- Keeps the heat of a warmed cargo floor from going down into the battery bay.
- Datum: centre of the floor; x along the robot, y across.
- Lies under the floor's four ribs, which are bonded to its top face, and lifts out with them.
- Surround: a fixed insulating border with an opening of 434 × 416 mm, corner radius 21.
- Eight round spacers, 16 mm in diameter and 10 mm high, carry the floor at x ±122, y ±50 and ±150. They stay behind when the floor comes out.
- Heater leads drop from thermostats at x −60, y −100, 0 and 100; a sensor's lead drops at (0, −75).
- Heaters reach 70 °C. The insulation carries no cargo.
- Some damp. 30 a year.

The spacers carry the cargo, so this piece can be chosen for heat alone. It is closed-cell foam of cross-linked polyethylene, which insulates, does not take up spilt water and bears about 100 °C, where the heaters reach 70 °C. No foam that holds chlorine, such as PVC, may take its place under the laser: the fumes are poisonous.

- Thickness is 10 mm, equal to the spacers. It fills the height under the ribs without being crushed when the floor is screwed down.
- The outline is 432 × 414 mm with 20 mm corners: 1 mm clear of the border all round. That leaves cold air only a 1 mm slit, and the foam still lifts out without tearing.
- Spacer holes are 17 mm, 0.5 mm clear all round, because the foam must drop over eight spacers at once.
- The four lead holes are 24 mm, wide enough to pass wires and their bends while the floor is put together.

A laser cuts outline and holes in one pass, which keeps twelve holes in register without a die.

The part in FreeCAD (millimetres):

```python
"""Deck insulation."""

import FreeCAD as App
import Part
from FreeCAD import Vector

TUB_X = 20  # the middle of tub and cargo floor
FLOOR_RAIL_XS = (TUB_X - 122, TUB_X + 122)
FOAM = 10  # thickness, equal to the spacers' height
RIB_YS = (-150, -50, 50, 150)
DECK, DECK_LEAD_HOLE = (432, 414, 20), 24  # its insulation: length, width, corner
SPACER_D = 16
SPACERS = [(x, y) for x in FLOOR_RAIL_XS for y in RIB_YS]
HEATER_YS = (-100, 0, 100)
THERMOSTAT_X, THERMISTOR_AT = -40, (TUB_X, -75)


def flat(width, height, thickness, corner, *patterns):
    """A panel on z = 0; each pattern is a hole size and its places."""
    panel = Part.makeBox(width, height, thickness, Vector(-width / 2, -height / 2, 0))
    uprights = [e for e in panel.Edges if e.BoundBox.ZLength > thickness / 2]
    panel = panel.makeFillet(corner, uprights)
    holes = [
        Part.makeCylinder(d / 2, thickness + 2, Vector(x, y, -1))
        for d, spots in patterns
        for x, y in spots
    ]
    return panel.cut(holes)


def in_box(spots):
    return [(x - TUB_X, y) for x, y in spots]


leads = [(THERMOSTAT_X, y) for y in HEATER_YS] + [THERMISTOR_AT]

result = flat(*DECK[:2], FOAM, DECK[2], (SPACER_D + 1, in_box(SPACERS)), (DECK_LEAD_HOLE, in_box(leads)))
Part.show(result)
```
